A small stepper turns a soldering iron about the vertical, and this part holds the motor, shaft down, on the front of a vertical slide. Take the point where the motor's axis meets its mounting face as datum: the motor is 42 mm square, with a 22 mm pilot 2 mm high and M3 threads, 4.5 deep, on a 31 mm square; the slide's flat face lies 47 mm behind, with M4 threads 27 mm to either side and 5 mm below the datum; a 19 mm coupling ends 13 mm below, and a cover wall stands 37 mm to one side. The motor weighs 0.3 kg and gives 0.45 N·m, and 300 parts are needed a year for indoor use.

The motor must sit square to the slide and in line with the shaft below, so I mill the part in one piece from 6061-T6 plate. A bent bracket would need its angle corrected.

Seen from above it is a T: a 42 mm wide arm under the motor and a 64 mm foot against the slide, 5 mm clear of the cover wall. Both are 10 thick. That leaves 3 mm above the coupling. The torque puts 0.45 N·m / 54 mm = 8 N on each foot screw, and the motor's weight, 3 N x 47 mm over the 5 mm down to the foot's edge, 14 N.

The bore is 22.2 for the 22 pilot. The M3 heads are sunk from below, leaving 4.5 mm under them, so an M3 x 8 screw enters the motor by 3.5 of its 4.5 mm. The foot's 4.5 mm holes let the plate shift 0.25 mm to either side to line up with the coupling. Toward the slide they give nothing, and the pilot has only 0.1 mm of play in its bore, so I mill the 47 mm from the bore's axis to the foot's back to ±0.05. The inner corners have a 2.2 radius, which just stays clear of the M4 heads.

CAD program (build123d, mm):

```python
"""R motor plate."""

from build123d import *

SMALL_PITCH = 31
SMALL_SEAT = 22.2
R_AHEAD = 83
SLIDE_TOP = 36
R_PLATE_T = 10
R_FOOT_T = 10
R_SCREW_X = 27
R_BACK = R_AHEAD - SLIDE_TOP
CLEAR = {3: 3.4, 4: 4.5, 5: 5.5, 6: 6.6, 8: 9}
WAY = {"+x": (1, 0, 0), "-x": (-1, 0, 0), "+y": (0, 1, 0), "-y": (0, -1, 0), "+z": (0, 0, 1), "-z": (0, 0, -1)}
CUT, BOTH = Mode.SUBTRACT, (-1, 1)


def on(way, level, points, frame=Location()):
    """Places on a face that looks along way; the points give the two other coordinates in x, y, z order."""
    k = "xyz".index(way[1])
    across = (0, 1, 0) if k == 0 else (1, 0, 0)
    return [frame * Location(Plane((*p[:k], level, *p[k:]), x_dir=across, z_dir=WAY[way])) for p in points]


def grid(dx, dy, x=0, y=0):
    """The corners of a dx by dy pattern about x, y; a pair if one size is 0."""
    return sorted({(x + i * dx / 2, y + j * dy / 2) for i in BOTH for j in BOTH})


def hole(places, d, depth):
    with Locations(*places):
        Cylinder(d / 2, depth, align=(Align.CENTER, Align.CENTER, Align.MAX), mode=CUT)


def counterbored(places, size, through, seat):
    hole(places, CLEAR[size], through)
    hole(places, {3: 6.2, 4: 7.8, 5: 9.5}[size], through - seat)


def outline(*points, mode=Mode.ADD):
    """A closed outline in the open sketch; a third number rounds that corner."""
    flat = [p[:2] for p in points]
    if sum(a[0] * b[1] - b[0] * a[1] for a, b in zip(flat, flat[1:] + flat[:1])) < 0:
        flat.reverse()
    face = Face(Wire.make_polygon(flat))
    for x, y, radius in (p for p in points if len(p) == 3):
        face = face.fillet_2d(radius, [face.vertices().sort_by_distance((x, y, 0))[0]])
    add(face, mode=mode)


def symmetric(*right):
    return [*right, *[(-p[0], *p[1:]) for p in reversed(right)]]


R_PLATE_SCREWS = grid(2 * R_SCREW_X, 0, 0, -R_PLATE_T / 2)


def r_bracket_outline(half, root):
    outline(*symmetric((half, -half, 4), (half, R_BACK - R_FOOT_T, root), (32, R_BACK - R_FOOT_T), (32, R_BACK)))


with BuildPart() as plate:
    with BuildSketch():
        r_bracket_outline(21, 2.2)
        Circle(SMALL_SEAT / 2, mode=CUT)
    extrude(amount=-R_PLATE_T)
    counterbored(on("-z", -R_PLATE_T, grid(SMALL_PITCH, SMALL_PITCH)), 3, R_PLATE_T, 4.5)
    hole(on("+y", R_BACK, R_PLATE_SCREWS), CLEAR[4], R_FOOT_T)

result = plate.part
```
